In a prosthetic knee's damper a spring-loaded piston takes up the 3.4 ml of oil that the rod displaces, at 1 to 2.5 bar. Measured down from the ceiling of its 20 mm bore, 3 mm oil ports enter the wall at 1.5 to 2 mm and must not be shut off, a 3.3 mm valve inlet in the ceiling's middle and a 4.5 mm relief outlet 7.5 mm off centre must stay open too, a hollow post 11.6 mm across ends the travel at 22 mm, and a coil spring of 16 mm outside diameter stands round that post on a floor at 36 mm. The piston needs 10.8 mm of working travel and at least 3.5 mm more for cold and hot oil, an M3 rod pushed up through the post must be able to grip it during filling, and 1,500 are needed a year.

Pressure is low, so length matters more than strength: everything solid between ceiling and post is lost travel. The crown is 3.5 mm thick and a boss on top adds 2.2 mm, which leaves 22 − 5.7 = 16.3 mm of travel against the 14.3 needed.

The boss, 9 mm wide, meets the ceiling first and holds the crown off it, so the ports in the wall are never shut off. But a plain flat face would then cover the valve inlet in the ceiling's middle, and oil would get in there only by first pushing the piston back down. So a slot 4 mm wide and 0.6 mm deep runs right across the boss; it keeps the inlet open and leaves 1.3 mm over the M3 thread's drilling. An O-ring in the crown's edge seals on the bore.

Below the crown a skirt brings the guided length to 8 mm, against tilting. Its pocket of 16.6 mm takes the spring's end and centres it. An M3 thread, 3 mm deep from the spring side, takes the filling rod; its drilling ends in the boss's thickness and doesn't break through to the oil. The piston is turned from 6061, which is ample at this pressure, then slotted with a milling cutter, and tapped in a jig.

The model, in CadQuery:

```python
"""Accumulator piston.

z = 0 is the crown's top face, round the boss, and z runs up toward the ceiling.
"""

import cadquery as cq

RUN = 0.04
LEAD = 0.4  # lead-in chamfer
STORE_D = 20
STORE_H, STORE_BOSS_H, STORE_CROWN, STORE_SEAL_Z = 8, 2.2, 3.5, -2
STORE_TAP_DEPTH = 3  # M3 for the filling rod, which holds the piston until the oil is closed in
STORE_SLOT_W, STORE_SLOT_DEPTH = 4, 0.6  # across the boss, so that it never covers the valve inlet in the ceiling
STORE_SPRING = dict(outer=16)


def seal_groove(d, z, cord):
    """Groove that squeezes an O-ring by a fifth against diameter d."""
    root = d - 1.6 * cord
    return (
        cq.Workplane("XY", origin=(0, 0, z - 0.7 * cord))
        .circle((d + 1) / 2)
        .circle(root / 2)
        .extrude(1.4 * cord)
    )


def accumulator_piston_blank():
    pocket = STORE_SPRING["outer"] + 0.6
    return (
        cq.Workplane("XY")
        .circle(STORE_D / 2 - RUN)
        .extrude(-STORE_H)
        .edges("<Z or >Z")
        .chamfer(LEAD)
        .faces("<Z")
        .workplane()
        .hole(pocket, STORE_H - STORE_CROWN)
        .faces("<Z")
        .edges(cq.selectors.RadiusNthSelector(0))
        .chamfer(0.3)
        .faces(">Z")
        .workplane()
        .circle(9 / 2)
        .extrude(STORE_BOSS_H)
        .faces(">Z")
        .edges()
        .chamfer(0.3)
        .cut(seal_groove(STORE_D, STORE_SEAL_Z, 1.5))
    )


FILLING_ROD_SEAT = cq.Workplane("XY", origin=(0, 0, -STORE_CROWN))

# the rod reaches it through the hollow post
thread = FILLING_ROD_SEAT.circle(3 / 2).extrude(STORE_TAP_DEPTH)
tap_drill = FILLING_ROD_SEAT.circle(2.5 / 2).extrude(STORE_TAP_DEPTH + 0.8)

# the oil's way to the valve inlet
slot = (
    cq.Workplane("XY", origin=(0, 0, STORE_BOSS_H))
    .rect(STORE_SLOT_W, STORE_D)
    .extrude(-STORE_SLOT_DEPTH)
)

result = accumulator_piston_blank().cut(thread).cut(tap_drill).cut(slot)
```
